At the back of a robotic mower, this white panel glows to show its state and carries the keypad. Positions are in mm from the ground under the rear axle, x forward and z up.

- Opening in the rear cover: 159.4 to each side at z 204, widening downward by 3° a side. A ledge closes it at z 158.
- The cover's face around it runs from x −192 in the middle to −184 at the ends. The panel should follow it within 1.5 mm.
- Two cover bosses end at z 204, at x −174 and 100 to each side. Screws for plastics, 5 mm, come from below.
- Light strip: 56 × 7 × 2.5, glued on, lighting the panel from inside.
- Keypad: 70 × 20 × 1, glued outside, with a 2.5 mm lead going in.
- A thumb presses with 30 N.
- Sun, rain, knocks. 20,000 a year.

The panel must pass light and survive knocks, which points to white, translucent PC. The grade must be UV-stabilised, as plain PC yellows and turns brittle in the sun. It is injection moulded as an angle: an upright face and a top flange, both 2.5 mm thick.

The flange does two jobs. It lies against the cover's bosses and takes both screws, and the light strip hangs under it, 3 mm behind the face. No screw shows from outside.

The keypad's centre sits 20 mm below the top. A 30 N press bends the face at the flange with 30 × 17.5 N mm over about 70 mm of width, or roughly 7 MPa, which is little for PC. The flange is held only at its screws, 100 mm to either side, so the press also twists the panel, with about 280 N mm in each half. At a torsion constant of 360 mm⁴ and a shear modulus of 850 MPa that is about 5°: the keypad gives some 2 mm and the foot 4 mm, and both spring back. At each screw the 280 N mm bend about 20 mm of the flange's length with 13 MPa, which PC also bears.

A notch, 7 mm wide at the lower edge and 5.4 at its top, runs up to z 175. The keypad's lead slips in through it, and the keypad covers its upper end. The sides lean 3° like the opening, with a 0.4 mm gap, and the foot stops 1 mm above the ledge.

The model, in CadQuery:

```python
"""Rear panel."""

import math
import cadquery as cq

WALL = 3
DRAFT = 1
CORNER_R = WALL / 2
CLEAR = 5.5
EDGE_LEAN = 3  # of the panel's upright edges, on which its mould shuts
LEDGE_Z = 158
PANEL_Y, PANEL_TOP, PANEL_X, PANEL_SCREW_AT = 159, 204, -192, (-174, 100)


def tan(degrees):
    return math.tan(math.radians(degrees))


PANEL_FACE = [(PANEL_X, 55, 300), (PANEL_X + 9.9, 170)]


def panel_prism(back, z0, z1, inset=0):
    """The panel's outline back to x = back, true to size at PANEL_TOP, from z0 to z1."""
    grow = (PANEL_TOP - z0) * tan(DRAFT) - inset
    (x0, y0, r), (x1, y1) = PANEL_FACE
    turn = math.atan2(x1 - x0, y1 - y0)
    half = [
        (x0 - grow, y0 + grow * math.tan(turn / 2)),
        (x1 - grow * (1 - math.sin(turn)) / math.cos(turn), y1 + grow),
        (back + grow, y1 + grow),
    ]
    corners = [*half, *((x, -y) for x, y in reversed(half))]
    outline = cq.Sketch().polygon([*corners, corners[0]]).vertices("<X").fillet(r + grow)
    return (
        cq.Workplane("XY", origin=(0, 0, z0))
        .placeSketch(outline)
        .extrude(z1 - z0, taper=DRAFT)
    )


def panel_window():
    grow = (PANEL_TOP - 140) * tan(EDGE_LEAN)
    return (
        cq.Workplane("XY", origin=(-205, 0, 140))
        .rect(110 + 2 * grow, 2 * (PANEL_Y + grow))
        .extrude(PANEL_TOP - 140, taper=EDGE_LEAN)
    )


def panel_room():
    """The room behind the panel, and a notch for the keypad's lead"""
    room = panel_prism(-110, 150, PANEL_TOP - 2.5, inset=2.5).faces(">Z").edges().fillet(CORNER_R)
    notch = (
        cq.Workplane("XY", origin=(-193, 0, 150))
        .rect(14, 8)
        .extrude(LEDGE_Z + 17 - 150, taper=3)
    )
    return room.union(notch)


screw_holes = (
    cq.Workplane("XY", origin=(0, 0, 195))
    .pushPoints([PANEL_SCREW_AT, (PANEL_SCREW_AT[0], -PANEL_SCREW_AT[1])])
    .circle(CLEAR / 2)
    .extrude(15)
)

result = (
    panel_prism(PANEL_SCREW_AT[0] + 8, LEDGE_Z + 1, PANEL_TOP)
    .intersect(panel_window())
    .cut(panel_room())
    .cut(screw_holes)
)
```
